- Closes a coolant port when a filled core is used without hoses.
- Datum: the face of the port's collar, 10.5 mm across.
- Port: two barb crests, 9 mm across, about 4 and 8 mm beyond the collar. The nose is 7.6 mm across and ends 11 mm beyond it. The coolant bore is open at the nose.
- Goes on and comes off by hand, wet or gloved, with under 30 N.
- Holds back still coolant, 20:80 glycol and water, with no pump running.
- 2 to 50 °C, with buffer splashes and detergent.
- 4,000 needed a year.

A cap that stretches over the barbs needs no thread or clip. TPE is soft enough for that and can be injection moulded. It also strips off its core, so the mould needs no moving pieces inside the cap.

The bore is 8.7 mm at the mouth and narrows slightly with its draft. The 9 mm crests therefore stretch it by 4 to 6 percent, which makes two sealing rings. The pull is estimated at about 10 N, to be tested.

The wall is 1.25 mm. At 14 mm long, the cap covers the nose while its mouth meets the collar. The closed end is domed with a 4.5 mm radius outside, and the inside follows it, so the wall stays even.

The cap has no relief for coolant that warms up, since a vent hole would leak when the core lies on its face. The core holds about 2 L, which grows by at least 20 mL from 20 to 50 °C. If the core is full and both ports are capped, the pressure can pass the 0.8 bar that the core is built for, since a 10 N pull over the 9 mm crests equals 1.6 bar. The core's designer is therefore asked for filling instructions that call for 200 mL of coolant to be poured out before capping. That much air keeps the pressure near 0.5 bar from 2 to 50 °C, or about 3 N on each cap, and leaves the coolant below the ports when the core stands upright.

The model, in CadQuery:

```python
"""Port cap."""

import cadquery as cq

RIB_DRAFT = 0.6
CAP_D, CAP_BORE, CAP_L = 11.2, 8.7, 14


def cap_form(inset):
    return (
        cq.Workplane("XY")
        .circle(CAP_D / 2 - inset)
        .extrude(CAP_L - inset, taper=RIB_DRAFT)
        .edges(">Z")
        .fillet(4.5 - inset)
    )


result = cap_form(0).cut(cap_form((CAP_D - CAP_BORE) / 2))
```
